- One of two folding blades of a drone propeller that turns counter-clockwise seen from above.
- Datum: the blade's pivot, 40 mm from the rotor's axis.
- It turns on a 12 mm steel sleeve through a bronze bush, 16 mm outside and 12 mm long. Flat washers above and below the root stand 12 mm apart.
- Two blades together must lift 175 N at 2,380 rpm for no more than 8.5 N m, and at least 300 N for short peaks at 3,300 rpm.
- The nearest bodywork is over 600 mm from the rotor's axis.
- Folded, it lies over a controller whose top is 50 mm below the root's mid-plane.
- The two blades of a propeller, spread, must match within 15 g mm about the rotor's axis.
- Sun, spray, grit and washing.
- 6,000 a year.

A twisted, cambered shape at 6,000 a year points to injection moulding, and glass-filled nylon survives knocks. The blade is 506 mm long from its pivot, for a 1,092 mm propeller. Pitch falls from 17° inboard to 6° at the tip, with 6% camber over most of the span. Lift and torque remain to be tested.

At 3,300 rpm the pull is about 3.8 kN. The root is a 36 mm disc, 12 mm thick, round the 16 mm bush. That leaves about 206 mm² across the eye, or 18 MPa; the neck may reach 50.

Solid plastic that thick would sink and cool slowly. Flutes 2.2 mm wide core it from below, running along the pull and round the eye, under a 4.2 mm upper skin.

Moulded blades vary in weight. A raised land, 60 x 12 x 0.5 mm, sits under the outer part and is sanded until a pair matches. The 15 g mm left over amounts to 2 N at full speed.

CAD program (CadQuery, mm):

```python
"""Blade CCW."""

import math
import cadquery as cq

PIVOT_R = 40
ROOT_D = 36
ROOT_T = 12
ROOT_BUSH_D = 16
PROP_D = 1092
BLADE_SKIN, FLUTE_W, FLUTE_PITCH = 4.2, 2.2, 6.5  # flutes along the load core out the thick root from below
FLUTES, EYE_FLUTE = [(-1, 8.5, 130), (0, 11, 135), (1, 8.5, 135), (2.8, 30, 125)], 130  # place in pitches, start and end; one more runs round the eye
TRIM_LAND, TRIM_H = (380, 440, -14, -2), 0.5  # 220 g mm under the blade, sanded down until a pair's moments lie within 15 g mm, 2 N at full speed
BLADE_ROWS = [  # span, leading edge, trailing edge, height, pitch, thickness, camber in per cent; two blades lift 175 N at 2,380 rpm and 8 N m
    (0, 15, -15, 0, 0, 11.4, 0), (24, 19.5, -23, 0, 2, 11.4, 0.3), (52, 25, -31, 0, 12, 10.6, 2), (88, 28, -40, -0.5, 17, 8.4, 4.5), (150, 28, -39, -3, 15, 5.9, 6),
    (230, 25, -35, -6.5, 12, 5, 6), (320, 22, -30, -11, 9.2, 3.8, 6), (410, 17, -26, -16.5, 7.5, 2.8, 6), (470, 12, -22, -21, 6.5, 2.2, 6), (PROP_D / 2 - PIVOT_R, -1, -18, -24, 6, 1.8, 5)]


def slope(angle):
    return math.tan(math.radians(angle))


def rectangle(x0, x1, y0, y1, r):
    """A sketch of a rectangle with rounded corners."""
    return cq.Sketch().push([((x0 + x1) / 2, (y0 + y1) / 2)]).rect(x1 - x0, y1 - y0).reset().vertices().fillet(r)


BLADE_LAND, BLADE_STATIONS = 0.8, 24


def blade_stations():
    """The rows at even steps along the span, on smooth curves."""
    curves = [cq.Edge.makeSpline([cq.Vector(row[0], row[k], 0) for row in BLADE_ROWS], parameters=[row[0] for row in BLADE_ROWS]) for k in range(1, 7)]
    spans = [BLADE_ROWS[-1][0] * k / (BLADE_STATIONS - 1) for k in range(BLADE_STATIONS)]
    return [(span, *(curve.positionAt(span, mode="parameter").y for curve in curves)) for span in spans]


def blade_line(station, side):
    """Points of the upper (1), lower (-1) or middle (0) line of a section, from the leading edge back."""
    span, lead, trail, height, pitch, thick, arch = station
    points = []
    for u in (0, 0.04, 0.12, 0.3, 0.55, 0.8, 1):
        y, swell = lead + (trail - lead) * u, 2.6 * u**0.5 * (1 - u)
        camber = arch / 100 * (lead - trail) * 4 * u * (1 - u)
        points.append(cq.Vector(span, y, height + y * slope(pitch) + camber + side * (BLADE_LAND + (thick - BLADE_LAND) * swell) / 2))
    return points


def blade_flutes():
    r, end = 2 * FLUTE_PITCH, EYE_FLUTE
    outer, inner = r + FLUTE_W / 2, r - FLUTE_W / 2
    flutes = (
        cq.Workplane("XY", origin=(0, 0, -ROOT_T))
        .moveTo(end, outer)
        .lineTo(0, outer)
        .threePointArc((-outer, 0), (0, -outer))
        .lineTo(end, -outer)
        .lineTo(end, -inner)
        .lineTo(0, -inner)
        .threePointArc((-inner, 0), (0, inner))
        .lineTo(end, inner)
        .close()
        .extrude(2 * ROOT_T, taper=0.6)
    )
    for k, x0, x1 in FLUTES:
        flute = rectangle(x0, x1, k * FLUTE_PITCH - FLUTE_W / 2, k * FLUTE_PITCH + FLUTE_W / 2, 0.9)
        flutes = flutes.union(cq.Workplane("XY", origin=(0, 0, -ROOT_T)).placeSketch(flute).extrude(2 * ROOT_T, taper=0.6))
    return flutes


def make_blade_ccw():
    sections = []
    for station in blade_stations():
        upper, lower = blade_line(station, 1), blade_line(station, -1)
        sections.append(cq.Wire.assembleEdges([
            cq.Edge.makeSpline(upper),
            cq.Edge.makeLine(upper[-1], lower[-1]),
            cq.Edge.makeSpline(lower[::-1]),
            cq.Edge.makeLine(lower[0], upper[0]),
        ]))
    root = (
        cq.Workplane("XZ")
        .polyline([(0, -ROOT_T / 2), (ROOT_D / 2 - 0.3, -ROOT_T / 2), (ROOT_D / 2, 0), (ROOT_D / 2 - 0.3, ROOT_T / 2), (0, ROOT_T / 2)])
        .close()
        .revolve(360, (0, 0), (0, 1))
        .rotate((0, 0, 0), (0, 0, 1), 180)
    )
    blade = cq.Workplane(obj=cq.Solid.makeLoft(sections)).union(root)
    blade = blade.cut(blade_flutes().intersect(blade.translate((0, 0, -BLADE_SKIN))))

    trim = cq.Workplane("XY", origin=(0, 0, -40)).placeSketch(rectangle(*TRIM_LAND, 4)).extrude(40)
    blade = blade.union(trim.intersect(blade.translate((0, 0, -TRIM_H))))

    pad = cq.Workplane("XY").box(1.1, 6, 3, centered=(False, True, True)).translate((-ROOT_D / 2 - 0.1, 0, 0))  # the gate's pad
    bush = cq.Workplane("XY").circle(ROOT_BUSH_D / 2).extrude(ROOT_T / 2, both=True)
    return blade.union(pad).cut(bush)


result = make_blade_ccw()
```
